- Fixes one end of a guard tube to a drone's leg, beside the battery.
- Datum: the leg's axis, at this piece's lower end.
- The leg is an upright 22 mm tube that passes right through. It has an M4 cross hole at a height of 11 mm, square to the line between the two tubes.
- The guard is a 20 mm tube, parallel to the leg and 34 mm from it. It comes up from below and ends at 19 mm. Its own M4 cross hole is also at 11 mm.
- Both M4 bolts are 35 mm long, with lock nuts.
- No flight load, only knocks on the guard and vibration.
- Rain and mud.
- 1,200 a year.

Two parallel bores with cross bolts are simple milling work, and 1,200 a year doesn't justify a die or a mould. The block is 6061-T6, 22 mm high.

The leg's bore is 22.2 mm and goes through, so the bracket slides along the leg until the bolt holes line up. The guard's bore is 20.2 mm and stops 3 mm below the top. That lid sets the tube's height and keeps rain out of its end. Both mouths are chamfered underneath to help the tubes in.

Round the bores the outside is 29 mm across, joined by a 14 mm web. Flats 27 mm apart give bolt heads and nuts a square seat, and leave 2.4 mm of wall beside the leg. The inside corners have a 4.2 mm radius, for an 8 mm cutter.

The model, in build123d:

```python
"""Guard bracket."""

import math
from functools import cache
from build123d import *

LEAD_IN = 0.8  # the chamfer at the mouths of both bores
LEG_D = 22
FITTING_D = 28
SOCKET_PLAY = 0.2
GUARD_D = 20
GUARD_STEP = 34
BRACKET_H = 22
BRACKET_LID = 3
BRACKET_FLATS = 27
LOW, HIGH = (Align.CENTER, Align.CENTER, Align.MIN), (Align.CENTER, Align.CENTER, Align.MAX)
Y = Vector(0, 1, 0)
Z = Vector(0, 0, 1)


def aim(at, z, x=None):
    """A place at a point, with its z (and x) along the given ways."""
    return Location(Plane(at, x_dir=x, z_dir=z))


def drill(d, depth, *places, point=False):
    """Holes from each place down its -z; point: they end in the drill's cone."""
    with Locations(*places):
        Cylinder(d / 2, depth, align=HIGH, mode=Mode.SUBTRACT)
        if point:
            with Locations(Pos(0, 0, -depth) * Rot(180, 0, 0)):
                Cone(d / 2, 0, d / 2 / math.tan(math.radians(59)), align=LOW, mode=Mode.SUBTRACT)


def lead_in(d, *places):
    """A chamfer at the mouth of a bore, from each place down its -z."""
    with Locations(*places):
        Cone(d / 2, d / 2 + LEAD_IN, LEAD_IN, align=HIGH, mode=Mode.SUBTRACT)


def bracket_screws():
    return [aim((x, BRACKET_FLATS / 2, BRACKET_H / 2), Y) for x in (0, -GUARD_STEP)]


@cache
def make_guard_bracket():
    with BuildPart() as bracket:
        with BuildSketch() as plan:
            with Locations((0, 0), (-GUARD_STEP, 0)):
                Circle(FITTING_D / 2 + 0.5)
            with Locations((-GUARD_STEP / 2, 0)):
                Rectangle(GUARD_STEP, 14)
            fillet(plan.vertices().filter_by(lambda v: abs(abs(v.Y) - 7) < 0.01), 4.2)
            Rectangle(120, BRACKET_FLATS, mode=Mode.INTERSECT)
        extrude(amount=BRACKET_H)
        for x, d, depth in ((0, LEG_D, BRACKET_H), (-GUARD_STEP, GUARD_D, BRACKET_H - BRACKET_LID)):
            drill(d + SOCKET_PLAY, depth, aim((x, 0, 0), -Z))
            lead_in(d + SOCKET_PLAY, aim((x, 0, 0), -Z))
        drill(4.2, BRACKET_FLATS, *bracket_screws())
    return bracket.part


result = make_guard_bracket()
```
